Ten springy sensing wires on a measuring glove each need a termination that a small plastic block can hold.

- Wire: a nickel-titanium tube, 0.25 mm bare and 0.3 mm over its slippery coat. A spring-steel filament, 0.1 mm in diameter, lies in its 0.15 mm bore and must be held with it. The tube can't be soldered easily, and a notch where it bends would break it.
- Block: a blind hole, 1.55 mm in diameter and 7 mm deep. The wire comes in at the open end and bends in front of the part, so the first 2.5 mm of the hole must stay free.
- A steel pin, 0.8 mm in diameter, enters the hole from the side, 4.5 mm from the open end. Its flat tip stops 0.5 mm from the hole's axis.
- The pin must hold the part by its shape, since the plastic may creep.
- Normal pull is below 0.1 N, with handling on top. Sweat is present.
- 500 a year, renewed with the wire.

The wire can't be notched where it flexes, so the grip goes to the far end. A thin nose, 0.9 mm in diameter and 1 mm long, is crimped on bare wire near the bottom of the hole. The filament has 0.05 mm of play in the tube, so the crimp alone may not grip it. It is first bonded in the tube with adhesive, wicked in along it, and the crimp on the tube then holds both. The bending starts about 3 mm away.

The piece is turned from stainless 304, which can be crimped and stands sweat. It is 4.2 mm long and fills the hole from 2.5 to 6.7 mm. Its 1.5 mm body slides in the 1.55 mm hole.

A groove, 1.0 mm in diameter and 0.85 mm wide, is centred on the pin. The 0.8 mm pin drops in with 0.05 mm of play, and the shoulders carry the pull as steel on steel. Round the bore 0.3 mm of wall is left under the groove.

A nose 1.3 mm long would touch the bottom of the hole, while the groove gives the pin only 0.025 mm either way. Crimping can squeeze the nose longer than that, and the pin would then land on the body instead of in the groove. So the nose is 1 mm long: it ends at 6.7 mm and has 0.3 mm to grow. The bottom of the hole then doesn't set the part's place. The part is pushed right in, and drawn gently back by its wire until the pin drops into the groove.

The through bore is 0.4 mm, which passes the coated wire. It flares to 0.7 mm at the open end, to keep sharp edges off the wire where it starts to bend. A plain 45° cone would leave an unrounded corner 0.15 mm inside, and the bending wire would lie on it. So that corner is rounded to a radius of 0.2 mm, and polished before the wire goes in.

CAD program (FreeCAD, mm):

```python
"""Wire end. z is the depth in the block's hole, from its open end. Its thin nose is crimped on the wire, far from where that bends; the pliers' dents are left off"""

import FreeCAD as App
import Part
from FreeCAD import Vector

ANCHOR_LONG = 10  # the plastic block's length
ANCHOR_SCREW = -0.5  # the pin's place from the block's middle; minus is toward the hole's open end
END_D = 1.5
NOSE_D = 0.9
END_BORE = 0.4
END_FLARE = 0.7
FLARE_ROUND = 0.2  # where the flare meets the bore, and the bending wire lies; polished before the wire goes in
END_FROM, NOSE_FROM, END_TO = 2.5, 5.7, 6.7  # depths from the hole's open end; the wire bends freely in front of the first, and the crimped nose has 0.3 to grow behind the last
GROOVE_D, GROOVE_WIDE = 1, 0.85
GROOVE = [ANCHOR_LONG / 2 + ANCHOR_SCREW + side * GROOVE_WIDE / 2 for side in (-1, 1)]


def turned(*outline):
    """A round piece from its half section, as (diameter, z)."""
    points = [Vector(d / 2, 0, z) for d, z in outline]
    section = Part.Face(Part.makePolygon(points + points[:1]))
    return section.revolve(Vector(0, 0, 0), Vector(0, 0, 1), 360)


flare_to = END_FROM + (END_FLARE - END_BORE) / 2
result = turned((END_FLARE, END_FROM), (END_D, END_FROM), (END_D, GROOVE[0]), (GROOVE_D, GROOVE[0]), (GROOVE_D, GROOVE[1]), (END_D, GROOVE[1]), (END_D, NOSE_FROM),
                (NOSE_D, NOSE_FROM), (NOSE_D, END_TO), (END_BORE, END_TO), (END_BORE, flare_to))
result = result.makeFillet(FLARE_ROUND, [e for e in result.Edges if abs(e.CenterOfMass.z - flare_to) < 1e-4])
Part.show(result)
```
